- Clamps and lifts the lid of a centrifuge rotor by hand, 2 N m; spins at 15,000 rpm.
- Datum: the lid's upper face round its 32.2 mm bore. The lid is 5 mm thick there, in a dish 80 mm wide at the floor and 8.5 mm deep.
- Between knob and lid: a washer 1 mm thick, 32.4 mm bore, 39 mm outside.
- Steel hub on the axis: M24 × 1.5 thread from −11.7 to −3.7, then a 21.8 mm land up to 1.3. The lid must be free after five turns.
- A 5 mm hex key must reach a nut inside the hub with the lid shut.
- Seals to lid and hub: O-rings 28.5 × 2 and 21.5 × 1.5, both turning, squeezed 10–20%.
- A self-locking spiral retaining ring for a 32 mm shaft, 1.5 mm thick, holds the knob in the lid with 0.4 mm end play. A plain spiral ring would lift out of its groove below top speed.
- Steam at 121 °C. Yearly need: 1,500.

Hand torque loads this part only lightly, so 6061-T6 is enough, and it takes a clear blue anodise that marks what to turn. It is turned and threaded from bar, then eight flutes are milled.

The grip is 52 mm across and rises 6 mm above the dish's edge. A 15 mm hole through it passes the hex key.

A 32 mm sleeve runs through the lid. The retaining ring, resting on its groove's lower face, leaves 6.4 mm up to the flange: 5 mm of lid, 1 mm of washer and 0.4 mm of play. The 28.8 mm seal groove squeezes the outer O-ring 15% in the lid's bore.

Inside, 6 mm of M24 thread gives four turns in mesh. It starts 7.5 mm below the top of the hub's thread, which makes five turns to release. A 2.5 mm relief behind it lets the threading tool run out. Above that, a 22.0 mm bore fits over the hub's land, and its 24.3 mm groove squeezes the inner O-ring about 17%.

The model, in FreeCAD:

```python
"""Knob. Heights count from the rotor's foot; the lid's upper face round its bore is at z = 50.2 (DISH_Z)."""

import FreeCAD as App
import Part
from FreeCAD import Vector

BODY_H = 45
BREAK = 0.3
THREAD_D, THREAD_P = 24, 1.5  # M24 x 1.5, 6g in 6H, greased
LAND_D = 21.8
THREAD_TOP = 46.5
LID_H = 13.5
DISH_DEPTH = 8.5
LID_GAP = 0.2
DISH_WALL = 5
KNOB_D, KNOB_H, GRIP_H, GRIP_CHAMFER, SKIRT_D = 52, 13.5, 9.5, 1.2, 48
RECESS_D, RECESS_DEPTH, KEY_HOLE_D = 45, 4, 15
FLUTES, FLUTE_R, FLUTE_DEPTH = 8, 12, 1.9
SLEEVE_D, SLEEVE_END, TURNS, ENGAGED = 32, 36, 5, 6  # the hub's short thread leaves four turns in mesh
LAND_PLAY, SOCKET_TOP = 0.2, 54
KNOB_FLOAT = 0.4  # end play in the lid: too little for the knob to cock or the washer to stray
WASHER_T = 1
CLIP_GROOVE_D = 30.3
CLIP_T = 1.5
CLIP_PLAY = 0.1
HUB_SEAL_Z = 49.5
HUB_SEAL_GROOVE_D = 24.3
GROOVE_W = 2
KNOB_SEAL_Z = 47.4
KNOB_GROOVE_D = 28.8
KNOB_GROOVE_W = 2.6
LID_Z = BODY_H + LID_GAP
LID_TOP = LID_Z + LID_H
DISH_Z = LID_TOP - DISH_DEPTH
CEILING_Z = DISH_Z - DISH_WALL
KNOB_Z = DISH_Z + WASHER_T
KNOB_TOP = KNOB_Z + KNOB_H
KNOB_TRAVEL = TURNS * THREAD_P
CLIP_Z = CEILING_Z - KNOB_FLOAT - CLIP_T
KNOB_THREAD_Z = THREAD_TOP - KNOB_TRAVEL
KNOB_THREAD_TOP = KNOB_THREAD_Z + ENGAGED
KNOB_LOWER = [
    (SLEEVE_D / 2 - BREAK, SLEEVE_END),
    (SLEEVE_D / 2, SLEEVE_END + 0.5),
    (SLEEVE_D / 2, KNOB_Z),
    (SKIRT_D / 2 - 0.5, KNOB_Z),
    (SKIRT_D / 2, KNOB_Z + 0.5),
    (SKIRT_D / 2, KNOB_TOP - GRIP_H),
    (KNOB_D / 2, KNOB_TOP - GRIP_H + (KNOB_D - SKIRT_D) / 2),
]
KNOB_UPPER = [(KNOB_D / 2 - GRIP_CHAMFER, KNOB_TOP), (KNOB_D / 2, KNOB_TOP - GRIP_CHAMFER)]
KNOB_RECESS = [
    (RECESS_D / 2 + 0.5, KNOB_TOP),
    (RECESS_D / 2, KNOB_TOP - 0.5),
    (RECESS_D / 2, KNOB_TOP - RECESS_DEPTH, 1),
    (KEY_HOLE_D / 2 + 0.6, KNOB_TOP - RECESS_DEPTH),
    (KEY_HOLE_D / 2, KNOB_TOP - RECESS_DEPTH - 0.6),
]
KNOB_SOCKET = [
    (THREAD_D / 2 + 1, SLEEVE_END),
    (THREAD_D / 2 + BREAK, SLEEVE_END + 1),
    (THREAD_D / 2 + BREAK, KNOB_THREAD_Z - BREAK),
    (THREAD_D / 2, KNOB_THREAD_Z),
    (THREAD_D / 2, KNOB_THREAD_TOP),
    ((LAND_D + LAND_PLAY) / 2, KNOB_THREAD_TOP),
    ((LAND_D + LAND_PLAY) / 2, SOCKET_TOP),
    (KEY_HOLE_D / 2, SOCKET_TOP),
]
KNOB_RUNOUT = (LAND_D, THREAD_D + 0.5, KNOB_THREAD_TOP, 2.5)
HUB_SEAL_GROOVE = (LAND_D, HUB_SEAL_GROOVE_D, HUB_SEAL_Z - GROOVE_W / 2, GROOVE_W)
KNOB_SEAL_GROOVE = (KNOB_GROOVE_D, SLEEVE_D, KNOB_SEAL_Z - KNOB_GROOVE_W / 2, KNOB_GROOVE_W)
CLIP_GROOVE = (CLIP_GROOVE_D, SLEEVE_D, CLIP_Z, CLIP_T + CLIP_PLAY)


def turned(*corners):
    """Turned shape from the corners of its half section."""
    points = [Vector(corner[0], 0, corner[1]) for corner in corners]
    half = Part.Face(Part.makePolygon(points + points[:1]))
    shape = half.revolve(Vector(0, 0, 0), Vector(0, 0, 1), 360)
    for r, z, *rounding in corners:
        if rounding:
            edges = [
                e
                for e in shape.Edges
                if isinstance(e.Curve, Part.Circle)
                and abs(e.Curve.Radius - r) < 1e-5
                and abs(e.Curve.Center.z - z) < 1e-5
            ]
            shape = shape.makeFillet(rounding[0], edges)
    return shape


def core(corners):
    """All that lies between a turned profile and the axis."""
    return turned((0, corners[0][1]), *corners, (0, corners[-1][1]))


def ring(inner, outer, z, width):
    return turned((inner / 2, z), (outer / 2, z), (outer / 2, z + width), (inner / 2, z + width))


knob = core(KNOB_LOWER + KNOB_UPPER[::-1])
knob = knob.cut(core(KNOB_SOCKET + KNOB_RECESS[::-1]))
for groove in (KNOB_RUNOUT, HUB_SEAL_GROOVE, KNOB_SEAL_GROOVE, CLIP_GROOVE):
    knob = knob.cut(ring(*groove))

flute = Part.makeCylinder(
    FLUTE_R, GRIP_H, Vector(KNOB_D / 2 - FLUTE_DEPTH + FLUTE_R, 0, KNOB_TOP - GRIP_H)
)
for i in range(FLUTES):
    knob = knob.cut(flute.rotated(Vector(0, 0, 0), Vector(0, 0, 1), i * 360 / FLUTES))

result = knob.removeSplitter()
Part.show(result)
```
